A small spring has to press a wire's head onto the middle of a silicon wafer. We need the piece between spring and head, and it must insulate the wire from the metal round it, at a few volts and up to 125 °C.

Measure from the wafer's top. The head is 1.2 mm across and 0.4 mm high. The 0.6 mm wire rises from it on the axis, bends with a 1.2 mm radius and leaves sideways with its centreline at 4.9 mm. It is headed and bent before your piece goes on. Metal washers up to 1.1 mm have a 5 mm window, which should do the centring. The spring is 3.4 mm outside, stands at 5.7 mm and pushes with 3.1 N. A cup with a bore of about 5 mm slides down over spring and piece. 20,000 a year.

The wire is already headed at one end and bent at the other, so nothing closed can be threaded onto it. The plunger is therefore slit from its edge to its centre, 0.7 mm wide over the full height, and goes on from the side. The wire leaves through the same slit.

Alumina insulates and does not creep under a steady spring. It is dry pressed and fired, and slit and recesses all lie along the pressing direction, with no undercut.

The diameter is 4.8 mm, 0.1 mm a side in the washers' window. Below, a nest 1.3 mm across and 0.2 mm deep takes half the head's height, so the plunger hangs 0.2 mm above the wafer and the whole force goes through the head. Above, a recess 3.6 mm across and 0.4 mm deep holds the spring. With a height of 5.9 mm its floor is at 5.7 mm, 0.5 mm over the wire.

The model, in CadQuery:

```python
"""Plunger. Slit, so that it goes on the bent wire from the side. The wire's head nests below, the spring above; the washers' window centres it.
Heights count from its underside, which hangs 0.2 mm above the wafer's top."""

import cadquery as cq

EDGE = 0.3
WINDOW_D = 5
PLAY = 0.2  # on the diameter, of plunger in window and spring in recess; wire and head get half
WIRE_D = 0.6
HEAD_D = 1.2
PLUNGER_D, PLUNGER_H, NEST_H, SPRING_SEAT_H = WINDOW_D - PLAY, 5.9, 0.2, 0.4
SPRING_D = 3.4

slit = (
    cq.Workplane("XY")
    .center(-PLUNGER_D / 2, 0)
    .slot2D(PLUNGER_D + WIRE_D + PLAY / 2, WIRE_D + PLAY / 2)
    .extrude(PLUNGER_H)
)

result = (
    cq.Workplane("XY")
    .circle(PLUNGER_D / 2)
    .extrude(PLUNGER_H)
    .edges("%CIRCLE")
    .chamfer(EDGE / 2)
    .faces("<Z")
    .workplane(origin=(0, 0, 0))
    .hole(HEAD_D + PLAY / 2, NEST_H)
    .faces(">Z")
    .workplane(origin=(0, 0, PLUNGER_H))
    .hole(SPRING_D + PLAY, SPRING_SEAT_H)
    .cut(slit)
)
```
